This part forms the impeller chamber of a parts washer's pump and keeps its 230 V coils dry, while a magnet turns in the cleaner beside them. Measured from the rotor's axis and the plate closing the chamber below (57 x 1.5 mm O-ring, four 2.9 mm screws at 45 degrees on a 67 mm circle), the 50 mm impeller runs at 2.9 to 14.9 mm, the 19 mm magnet at 26 to 66 and its sleeve to 68; a fixed 4 mm shaft ends at 75.5; the stator (25.2 mm bore) reaches 61 mm forward, its coils 27 mm sideways and from 19 to 73 mm up; a lid lies at 92. The supporting wall is 64 mm forward, with two 3.5 mm screws 17 mm to each side at 14 mm and a 13.2 mm outlet spigot with O-ring at 9.5; pressure is 0.3 bar, quantity 20,000 yearly.

One wall has to separate wet from live. I mould the body in PBT-GF30 V0, which insulates, resists flame and takes up little water.

- **Well.** The 2 mm deck over the chamber runs into a closed well with a 1.6 mm wall. No shaft passes through, so no shaft seal is needed. With its draft the well still leaves 0.7 mm round the magnet's upper end, and 0.3 mm inside the stator.
- **Shaft.** A blind 3.98 mm bore, 6.7 mm deep, grips the shaft above the well.
- **Chamber.** At 56 mm it leaves 3 mm round the impeller. Its rim is 2.6 mm wide to carry the O-ring. Pressure inside the seal pushes the plate with at most 0.03 x 2,688 = 81 N, or 20 N a screw.
- **Cup.** The open top takes stator and coils and holds the potting resin.
- **Front.** Outlet and screw holes open in one flat face, so a single slide forms them. The outlet flares from 13.4 to 14.6 mm to lead the O-ring in.

CAD program (OpenSCAD, mm):

```openscad
// Pump body.

$fn = 192;
eps = 0.01;

TAP_PILOT = 2.4;
MOUNT_PILOT = 2.9;
DRAFT = 0.7;
WALL = 2;
PUMP_W = 63;
PUMP_H = 92;
PUMP_FRONT = -64;
PUMP_R = 8;
CHAMBER_D = 56;
CHAMBER_H = 17;
RING_D = 61.6;
PORT_Z = 9.5;
PORT_D = 13.4;
PORT_MOUTH = 14.6;
POSTS = [33.5, 4, 45];  // radius, count, start angle
POST_D = 7.2;
MOUNT_X = 17;
MOUNT_Z = 14;
MOUNT_D = 7.5;
MOUNT_L = 14;
STACK_Z = 26;
STACK_H = 40;
SHAFT_D = 4;
SHAFT_L = 80;
SHAFT_Z = -4.5;
WELL_D = 21.6;
WELL_H = STACK_Z + STACK_H + WALL + 0.8;
WELL_WALL = 1.6;
SPREAD = (PUMP_H - CHAMBER_H) * tan(DRAFT);  // the motor cup widens so much a side
RIM_W = PUMP_W + 2 * SPREAD;

deck = CHAMBER_H + WALL;
back = PUMP_W / 2;
port_l = -PUMP_FRONT - CHAMBER_D / 4;

module pierce(d, depth = 8) {
    cylinder(d = d, h = depth, center = true);
}

// A drafted round that narrows away from z; it starts "over" behind z, on the same cone.
module boss(d, z, height, over = eps) {
    translate([0, 0, z])
        mirror([0, 0, height < 0 ? 1 : 0])
            translate([0, 0, -over])
                cylinder(d1 = d + 2 * over * tan(DRAFT),
                         d2 = d - 2 * abs(height) * tan(DRAFT),
                         h = abs(height) + over);
}

// A drafted prism with rounded corners; w, y0, y1 and r are its outline at z.
module rounded_boss(w, y0, y1, r, z, height, over = 0) {
    hull()
        for (x = [-w / 2 + r, w / 2 - r], y = [y0 + r, y1 - r])
            translate([x, y, 0])
                boss(2 * r, z, height, over);
}

module at_posts() {
    for (i = [0 : POSTS[1] - 1])
        rotate([0, 0, POSTS[2] + i * 360 / POSTS[1]])
            translate([POSTS[0], 0, 0])
                children();
}

// A round boss along y, with a drafted web that widens to d at the cup's floor.
module front_boss(x, z, d, length) {
    h = CHAMBER_H - z;
    bottom = d / 2 - h * tan(DRAFT);
    top = d / 2 + eps * tan(DRAFT);
    translate([x, PUMP_FRONT + length, z])
        rotate([90, 0, 0])
            linear_extrude(height = length + eps)
                union() {
                    circle(d = d);
                    polygon([[-bottom, 0], [bottom, 0], [top, h + eps], [-top, h + eps]]);
                }
}

// The outlet's bore, with a lead-in for the elbow's O-ring.
module port() {
    translate([0, PUMP_FRONT, PORT_Z])
        rotate([90, 0, 0])
            rotate_extrude()
                polygon([
                    [0, -port_l],
                    [PORT_D / 2, -port_l],
                    [PORT_D / 2, -1.6],
                    [PORT_MOUTH / 2, 0],
                    [PORT_MOUTH / 2, eps],
                    [0, eps]
                ]);
}

module cup() {
    difference() {
        union() {
            rounded_boss(RIM_W, PUMP_FRONT - PUMP_R - SPREAD, back + SPREAD,
                         PUMP_R + SPREAD, PUMP_H, CHAMBER_H - PUMP_H);
            boss(RING_D, CHAMBER_H, -CHAMBER_H);
            at_posts() boss(POST_D, CHAMBER_H, -CHAMBER_H);
            front_boss(0, PORT_Z, PORT_D + 2 * WALL, port_l);
            for (x = [-MOUNT_X, MOUNT_X])
                front_boss(x, MOUNT_Z, MOUNT_D, MOUNT_L);
        }
        // flat front
        translate([-PUMP_W, PUMP_FRONT - PUMP_W, -1])
            cube([2 * PUMP_W, PUMP_W, PUMP_H + 2]);
        // room for the motor
        rounded_boss(RIM_W - 2 * WALL, PUMP_FRONT + WALL - 0.5, back + SPREAD - WALL,
                     4, PUMP_H, deck - PUMP_H, eps);
    }
}

difference() {
    union() {
        cup();
        boss(WELL_D + 2 * WELL_WALL, deck, WELL_H + WALL - deck);
        boss(2 * SHAFT_D, WELL_H, SHAFT_Z + SHAFT_L + WALL - WELL_H);
    }
    boss(CHAMBER_D, 0, CHAMBER_H);
    boss(WELL_D, CHAMBER_H, WELL_H - CHAMBER_H);
    translate([0, 0, WELL_H])
        pierce(SHAFT_D - 0.02, 2 * (SHAFT_Z + SHAFT_L - WELL_H));
    at_posts() pierce(TAP_PILOT, 2 * (CHAMBER_H - 1));
    port();
    for (x = [-MOUNT_X, MOUNT_X])
        translate([x, PUMP_FRONT, MOUNT_Z])
            rotate([90, 0, 0])
                pierce(MOUNT_PILOT, 2 * (MOUNT_L - WALL));
}
```
